- Turns air pressure into the stroke of a tool lock: up to 10 bar on either face, 6.5 mm of travel. Datum is its front face.
- Cylinder: 31 mm bore in hard-anodised aluminium, sealed by an O-ring 28.5 × 1.5. From front stop to rear stop there is 13 mm for head and travel together.
- Piston rod: passes through from the front. Its 14.9 mm stem ends in two flats, 6.475 and 5.475 from the axis, 1.8 long, of which the last 1.5 lies behind the datum. Behind that it is 9.9 in diameter, with an O-ring at depth 4.3 and a snap ring 12 mm outside at the rear face.
- The rod must not turn. A 3 × 14 dowel pin, at radius 11 on the side of the nearer flat, slides in a 3.1 hole that starts at the rear stop and is 10.5 deep.
- A spring, 16 mm outside, presses on the rear face with 55 to 81 N.
- 400 a year.

With 13 mm for head and travel, a 6.5 mm stroke leaves 6.5 mm for the head. It is turned from brass, which slides well on the anodised bore, and its slot is milled afterwards.

The rim is 30.9 mm in diameter. A groove 2 mm wide, centred 4 mm back, leaves the O-ring 1.3 mm of depth, so its cord is squeezed by 13%.

A slot 12 mm wide and 1.5 mm deep, set 0.5 mm off centre, takes the rod's flats. It fits one way round only, so the pin always sets the rod at the right angle. The bore is 10 mm, with a tapered entry that leads the rod's O-ring in.

The pin sits 4 mm deep in a 2.98 mm press hole and stands out 10 mm. It is still 3.5 mm inside its guide hole when the head is fully forward, and has 0.5 mm left at the bottom when it is back.

The part in FreeCAD (millimetres):

```python
"""Piston head."""

from math import cos, radians, sin, tan

import FreeCAD as App
import Part
from FreeCAD import Vector

EDGE = 0.3  # broken edges
LEAD, LEAD_L = 0.4, 1  # lead-in for seals
GLAND_W, GLAND_DEPTH = 2, 1.3  # grooves for O-rings of 1.5 cord
TAIL_D = 10
PISTON_PLAY = 0.1
CYLINDER_D, HEAD_L, HEAD_SEAL = 31, 6.5, 4  # 6 bar lock with 406 N and unlock with 347 N
FLATS = (-6.5, 5.5)
FLATS_L = 1.5
GUIDE_R = 11
GUIDE_AT = 0
GUIDE_IN = 4
GUIDE_SEAT = 2.98


def polar(r, angle):
    return r * cos(radians(angle)), r * sin(radians(angle))


def turned(points):
    """The solid of revolution about Z of a profile of (radius, height) points."""
    corners = [Vector(0, r, z) for r, z in points]
    profile = Part.Face(Part.makePolygon(corners + corners[:1]))
    return profile.revolve(Vector(0, 0, 0), Vector(0, 0, 1), 360)


def drill(d, depth):
    """A blind hole of full diameter to depth, with the drill's point."""
    return turned([(0, 0), (0, -depth - d / 2 / tan(radians(59))), (d / 2, -depth), (d / 2, 0)])


def tube(outside, inside, length):
    base = Vector(0, 0, -length / 2)
    return Part.makeCylinder(outside / 2, length, base).cut(Part.makeCylinder(inside / 2, length, base))


def gland(d):
    """The O-ring groove for a piston that runs in a bore of d."""
    return tube(d + 1, d - 2 * GLAND_DEPTH, GLAND_W)


rim, bore = (CYLINDER_D - PISTON_PLAY) / 2, TAIL_D / 2
head = turned([(bore + LEAD, 0), (bore + LEAD, -FLATS_L), (bore, -FLATS_L - LEAD_L), (bore, -HEAD_L), (rim - EDGE, -HEAD_L),
               (rim, EDGE - HEAD_L), (rim, -EDGE), (rim - EDGE, 0)])
head = head.cut(gland(CYLINDER_D).translated(Vector(0, 0, -HEAD_SEAL)))
head = head.cut(Part.makeBox(FLATS[1] - FLATS[0], CYLINDER_D, FLATS_L, Vector(FLATS[0], -CYLINDER_D / 2, -FLATS_L)))

guide = drill(GUIDE_SEAT, GUIDE_IN + 0.5)
guide.Placement = App.Placement(Vector(*polar(GUIDE_R, GUIDE_AT), -HEAD_L), App.Rotation(Vector(1, 0, 0), 180))
head = head.cut(guide)

result = head.removeSplitter()
Part.show(result)
```
